Six short members tie the left and right sides of a small all-terrain vehicle's steel frame together. Each stands between two parallel faces 210 mm apart, on rails or posts of 30 mm square tube with a 2 mm wall, and five of them carry a plate, tab or shelf near the middle. The worst load comes from the steering. The drive's plate passes 100 N m into one member about an axis square to its length. At that torque the tie rods, 95 mm from the stem's axis, push about 1,050 N sideways on the stem's lower bush, and the bush's plate, 185 mm long from there to its own member, passes about 195 N m into that one in the same way. Two of the six sit turned 25 degrees about their own length. The frame lives in mud and rain, and 30 members are needed a year.

All six gaps are the same, so one piece can serve them all. I use the frame's own stock, S355 square tube of 30 × 30 × 2 mm, sawn square to 210 mm and welded in. It needs no new material, and its flat sides give the plates a straight weld line.

The larger steering moment, 195 N m, acts at mid-length, so each half of the tube takes at most 98 N m. With a section modulus of about 1,870 mm³ that is 52 MPa, and the sideways push adds less than 5, far under the yield of 355. A smaller tube would do for strength, but would be one more size to stock for 30 short pieces.

There are no holes and no handed ends, so it can't go in the wrong way round. The welds to the side members close both ends of the four that sit square, and the piece is painted with the frame. The two turned members measure 38 mm across their corners, so at each end two corners stand 4 mm past the 30 mm side member and leave the bore open there by about 2 mm. The weld must be built up across these eight corners until they are shut, before the frame is painted.

The model, in OpenSCAD:

```openscad
// Cross tube.

$fn = 96;

frame_tube = 30;
frame_wall = 2;
frame_corner = 3;
rail_x = 120;
rail_in = rail_x - frame_tube / 2;
eps = 0.01;

module rounded_rectangle(w, h, r) {
    offset(r = r)
        square([w - 2 * r, h - 2 * r], center = true);
}

// Box tube along x, centred on the origin.
module box_tube(length, h = frame_tube, w = frame_tube, wall = frame_wall, corner = frame_corner) {
    rotate([90, 0, 90])
        difference() {
            linear_extrude(height = length, center = true)
                rounded_rectangle(w, h, corner);
            linear_extrude(height = length + 2 * eps, center = true)
                rounded_rectangle(w - 2 * wall, h - 2 * wall, corner - wall);
        }
}

box_tube(2 * rail_in);
```
